A small optical sensor has to stand upright on a moving plate and look down through it, and this part holds it. Measured from the sensor's axis, the plate has two M3 threads 10.5 mm to the right, 5.5 mm in front and behind, and a slot 7.4 mm wide, open to the front, whose round end is centred on the axis. The sensor's M4 x 0.5 thread is 11 mm long and is clamped by two nuts, 3 mm thick and 6 mm across flats; the lower one sits in the slot, level with the plate's top. A spanner must be able to turn the upper nut after mounting. The aim should be adjustable by about a millimetre from front to rear. The sensor weighs a few grams and rides at 100 mm/s. Make 60 a year.

The thread sets the thickness: 11 mm less two 3 mm nuts leaves 5 mm. With so little load, the rest follows from access. A flat plate of 20 x 24 mm is milled from 6061 flat bar and anodised.

The sensor passes through a 4.2 mm hole, 4 mm from the left edge, just enough to seat the nut. The M3 screws go through slots 3.4 mm wide with 2 mm of travel from front to rear. The sensor can move 1 mm forwards; to the rear, its lower nut meets the end of the plate's slot after about 0.3 mm.

Ordinary screw heads would stand up beside the nut and stop the spanner. One pocket, 6.4 mm wide, therefore joins both slots and sinks the 3 mm heads below the surface. Its floor is 1.8 mm thick, which is ample for holding a few grams.

The part in FreeCAD (millimetres):

```python
"""Sensor bracket."""

import FreeCAD as App
import Part
from FreeCAD import Vector

SIDES = (-1, 1)
CLEARANCE = {3: 3.4, 5: 5.5, 8: 8.5}
SENSOR_HOLE = 4.2
BRACKET_W, BRACKET_T, BRACKET_R, BRACKET_EDGE = 20, 5, 3, 4
BRACKET_DEPTH, BRACKET_SLOT_X, BRACKET_SCREWS, BRACKET_TRAVEL = 24, 10.5, 11, 2
BRACKET_POCKET_W, BRACKET_FLOOR = 6.4, 1.8


def slot_outline(x, y, travel, width):
    """A slot along y, centred on (x, y), with travel between its arc centres."""
    r = width / 2
    low, high = y - travel / 2, y + travel / 2
    a, b = Vector(x + r, low, 0), Vector(x + r, high, 0)
    c, d = Vector(x - r, high, 0), Vector(x - r, low, 0)
    return Part.Face(Part.Wire([
        Part.LineSegment(a, b).toShape(),
        Part.Arc(b, Vector(x, high + r, 0), c).toShape(),
        Part.LineSegment(c, d).toShape(),
        Part.Arc(d, Vector(x, low - r, 0), a).toShape(),
    ]))


def bracket_slot_outline(side):
    return slot_outline(BRACKET_SLOT_X, side * BRACKET_SCREWS / 2, BRACKET_TRAVEL, CLEARANCE[3])


def bracket_pocket_outline():
    """It sinks both screw heads."""
    return slot_outline(BRACKET_SLOT_X, 0, BRACKET_SCREWS + BRACKET_TRAVEL, BRACKET_POCKET_W)


bracket = Part.makeBox(BRACKET_W, BRACKET_DEPTH, BRACKET_T, Vector(-BRACKET_EDGE, -BRACKET_DEPTH / 2, 0))
bracket = bracket.makeFillet(BRACKET_R, [e for e in bracket.Edges if e.BoundBox.ZLength > BRACKET_T / 2])
bracket = bracket.cut(Part.makeCylinder(SENSOR_HOLE / 2, BRACKET_T + 2, Vector(0, 0, -1)))
for side in SIDES:
    bracket = bracket.cut(bracket_slot_outline(side).extrude(Vector(0, 0, BRACKET_T)))
pocket = bracket_pocket_outline().extrude(Vector(0, 0, BRACKET_T))
pocket.translate(Vector(0, 0, BRACKET_FLOOR))
bracket = bracket.cut(pocket)

result = bracket.removeSplitter()
Part.show(result)
```
